Covering the drive bays of a 440 mm wide, 88 mm high rack server, this part reaches from the front to the next cover at 185 mm. The chassis walls' outer faces are 438 mm apart. It is set down 9 mm too far forward and pushed back, past mounting ears that lie along the walls up to 40 mm from the front and 85 mm height. Bay tabs below it have M3 threads at -200.5, -123.5, 15.5 and 200.5 mm from the centre, 34 and 118 mm from the front. Two sprung latches with 19.4 mm round buttons hang under it, centred at ±177 mm and 76 mm from the front, each on 2.5 mm flush rivets 32, 28 and 32 mm inboard, 10 mm apart lengthwise. Another machine may slide in just above. Some air should enter near the rear edge, but no 6 mm rod. 3,000 are made yearly.

Nothing may stand above the top, because another machine slides past it. All eight M3 screws are therefore countersunk: a 4.6 mm head sinks 0.8 mm into the 1 mm sheet. The latch rivets are flush as well, and each button works in a 22 mm hole.

The cover is galvanised steel, turret-punched, with a 16 mm skirt folded down each side. The skirts start 50 mm from the front. When the cover is set down 9 mm forward, they are at 41 mm and still clear the ears by 1 mm. Ahead of them the sheet runs on flat to the front edge, over the ears. A 3 mm notch at the start of each bend keeps the sheet from tearing there.

Four fields of 24 square holes, 4.4 mm wide, let air in near the rear edge. The cover stops 0.2 mm short of its neighbour.

CAD program (CadQuery, mm):

```python
"""Front cover."""

import cadquery as cq

WIDTH = 440
HEIGHT = 88
T = 1  # chassis sheet; the inside bend radius is one thickness
SIDE, CEILING = WIDTH / 2 - T, HEIGHT - T  # outside of the pan's walls, underside of the covers
SEAMS, SEAM_GAP, SKIRT_Z = (185, 350), 0.2, 72
SINK_D, HOLE_D, SMALL_SINK_D, SMALL_HOLE_D = 4.6, 3.2, 3.9, 2.6
VENT, VENT_PITCH = 4.4, 6
EAR_LEG = 40
BAY_PITCH = 108
COLUMNS = [(i - 1.5) * BAY_PITCH for i in range(4)]
TAB_X, TAB_Y = 38.5, (34, 118)
SLIDE = 9
LATCH_D = 18
FRONT_LATCH = (177, 76)

FRONT_LATCHES = [(s * FRONT_LATCH[0], FRONT_LATCH[1]) for s in (-1, 1)]
LATCH_RIVETS = [
    (s * (FRONT_LATCH[0] + x), FRONT_LATCH[1] + y)
    for s in (-1, 1)
    for x, y in ((-32, -10), (-28, 0), (-32, 10))
]
TOP_SCREWS = [(COLUMNS[i] + s * TAB_X, y) for i, s in ((0, -1), (0, 1), (2, -1), (3, 1)) for y in TAB_Y]


def grid(u, v, columns, rows, pitch=VENT_PITCH, row_pitch=None):
    return [
        (u + (i - (columns - 1) / 2) * pitch, v + (k - (rows - 1) / 2) * (row_pitch or pitch))
        for i in range(columns)
        for k in range(rows)
    ]


def block(width, front, back, z0, z1):
    return cq.Workplane("XY", origin=(0, front, z0)).box(
        width, back - front, z1 - z0, centered=(True, False, False)
    )


start = EAR_LEG + SLIDE + T
back = SEAMS[0] - SEAM_GAP

# bent cover with its skirts
inside = block(2 * SIDE, start, back, SKIRT_Z, CEILING).edges("|Y and >Z").fillet(T)
lid = block(WIDTH, start, back, SKIRT_Z, HEIGHT).edges("|Y and >Z").fillet(2 * T).cut(inside)

# flat front
lid = lid.union(
    block(WIDTH, 0, start - 3, CEILING, HEIGHT).union(block(2 * (SIDE - T), 0, start, CEILING, HEIGHT))
)

top = cq.Workplane("XY", origin=(0, 0, HEIGHT))
vents = [p for x in (-175, -55, 53, 163) for p in grid(x, 168, 8, 3, VENT_PITCH, 8)]
slots = grid(5, 80, 3, 2, BAY_PITCH, 102) + grid(0, 79, 2, 2, 422, 124)

result = (
    lid.copyWorkplane(top)
    .pushPoints(vents)
    .rect(VENT, VENT)
    .cutBlind(-T)
    .copyWorkplane(top)
    .pushPoints(slots)
    .rect(6, 1.5)
    .cutBlind(-T)
    .copyWorkplane(top)
    .pushPoints(FRONT_LATCHES)
    .hole(LATCH_D + 4, T)
    .copyWorkplane(top)
    .pushPoints(LATCH_RIVETS)
    .cskHole(SMALL_HOLE_D, SMALL_SINK_D, 90, T)
    .copyWorkplane(top)
    .pushPoints(TOP_SCREWS)
    .cskHole(HOLE_D, SINK_D, 90, T)
)
```
